Cleaned lead frame strips slide from a chamber on to a carrier with five lanes, 110 mm apart. Design the rail for one long edge of a strip; the same piece should serve both edges. Strips are copper, 250 x 70 x 0.2 mm, and may be touched only within 6 mm of their long edges. A stuck strip can be pushed on its end with up to 5 N. It lies 8 mm above two cross bars, 100 mm either side of the carrier's middle. Slots 3.4 mm wide in the bars let the rails be set for widths of 30 to 90 mm. The chamber's rails end 175 mm from the middle with the carrier forward, the magazine 177 mm to the other side with it back; gaps may be 5 mm at most. Strips can arrive 1.5 mm low or 1.5 mm aside. A finger bar passes 18 mm above the cross bars. Dry air, 100 strips an hour per lane, 400 rails a year.

A 0.2 mm strip pushed on its end buckles easily: even without openings, π² x 120,000 x 0.047 / 250² = 0.9 N is enough. So its edge runs in a groove 2.5 mm high, under a lip. Ledge and lip reach in 3 mm, half of what is allowed.

The rail is milled from 304 flat bar, which stands the scraping of thin edges without rusting. A slot cutter makes the groove, and electropolishing smooths it.

At 344 mm long it leaves gaps of 3 mm to the chamber's rails and 5 mm to the magazine. At both ends the ledge falls and the wall opens by 1.5 mm over 8 mm, to catch strips that arrive low or aside. The lip starts gradually behind that.

The rail is 12 mm high. Its 3 mm foot has two M3 threads for screws from below. It reaches 12.5 mm inward, so with 30 mm strips two feet still stand 5.6 mm apart. The ends are alike, so a rail turned round serves the other edge.

CAD program (build123d, mm):

```python
"""Carrier rail."""

from itertools import product as every
from build123d import *

X, Y, Z, ORIGIN = Vector(1, 0, 0), Vector(0, 1, 0), Vector(0, 0, 1), (0, 0, 0)
CUT = Mode.SUBTRACT


def pair(half, about=0):
    """The two values that lie half to either side of about."""
    return (about - half, about + half)


def grid(xs, ys, zs):
    """Every point with one of these x, y and z."""
    return list(every(*(v if isinstance(v, (tuple, list)) else (v,) for v in (xs, ys, zs))))


LEDGE_H, LEDGE_W, LANE_RAIL_H, LANE_WALL, LANE_FOOT, LANE_FOOT_T, LANE_SCREW = 8, 3, 12, 4.5, 12.5, 3, 8.5
LANE_GROOVE = 2.5
LANE_FLARE, LANE_FLARE_L = 1.5, 8  # at a rail's ends the wall opens and the ledge falls by so much, over this length
CROSS_BAR_XS = pair(100)
CARRIER_HALF = 172


def facing(at=ORIGIN, z=Z, x=None):
    """The place at a point, with its z axis and, if it matters, its x axis."""
    return Plane(at, x_dir=x or (Y if abs(z.X) > 0.9 else X), z_dir=z).location


def sketch_of(corners, plane):
    """An outline of corners (u, v) or (u, v, radius)."""
    with BuildSketch(plane) as outline:
        Polygon(*[corner[:2] for corner in corners], align=None)
        for u, v, r in (corner for corner in corners if len(corner) == 3):
            fillet(outline.vertices().sort_by_distance((u, v, 0))[0], r)
    return outline.sketch


def prism(corners, along, limits, mode=Mode.ADD):
    """An outline, extruded along X (u, v = y, z), Y (x, z) or Z (x, y)."""
    plane = Plane.YZ if along == X else Plane.XZ if along == Y else Plane.XY
    extrude(sketch_of(corners, Plane(along * min(limits), plane.x_dir, plane.z_dir)), abs(limits[1] - limits[0]), dir=along, mode=mode)


def rod(d, length, starts=(ORIGIN,), way=Z, mode=Mode.ADD):
    with Locations(*[facing(start, way) for start in starts]):
        Cylinder(d / 2, length, align=(Align.CENTER, Align.CENTER, Align.MIN), mode=mode)


def drill(d, depth, mouths=(ORIGIN,), way=-Z):
    rod(d, depth, mouths, way, CUT)


def tap(m, depth, mouths, way=-Z):
    """Threads right through, or in a bought part."""
    drill(m, depth, mouths, way)


half_length = CARRIER_HALF
holes = tap
xs = CROSS_BAR_XS

groove_top = LEDGE_H + LANE_GROOVE
with BuildPart() as rail:
    prism([(-LANE_WALL, 0), (LANE_FOOT, 0), (LANE_FOOT, LANE_FOOT_T), (LEDGE_W, LANE_FOOT_T), (LEDGE_W, LEDGE_H), (0, LEDGE_H), (0, groove_top),
           (LEDGE_W, groove_top), (LEDGE_W, LANE_RAIL_H), (-LANE_WALL, LANE_RAIL_H)], X, pair(half_length))
    for end in (-1, 1):  # lead-ins, sideways and up on to the ledge
        tip, throat, lip = (end * (half_length - k * LANE_FLARE_L) for k in (0, 1, 3))
        with BuildPart(mode=CUT):
            prism([(tip, -LANE_FLARE), (throat, 0), (lip, LEDGE_W), (tip, LEDGE_W)], Z, (0, LANE_RAIL_H))
            prism([(tip, LEDGE_H - LANE_FLARE), (throat, LEDGE_H), (lip, LEDGE_H), (lip, LANE_RAIL_H), (tip, LANE_RAIL_H)], Y, pair(LANE_WALL), Mode.INTERSECT)
    holes(3, LANE_FOOT_T, grid(xs, LANE_SCREW, LANE_FOOT_T))

result = rail.part
```
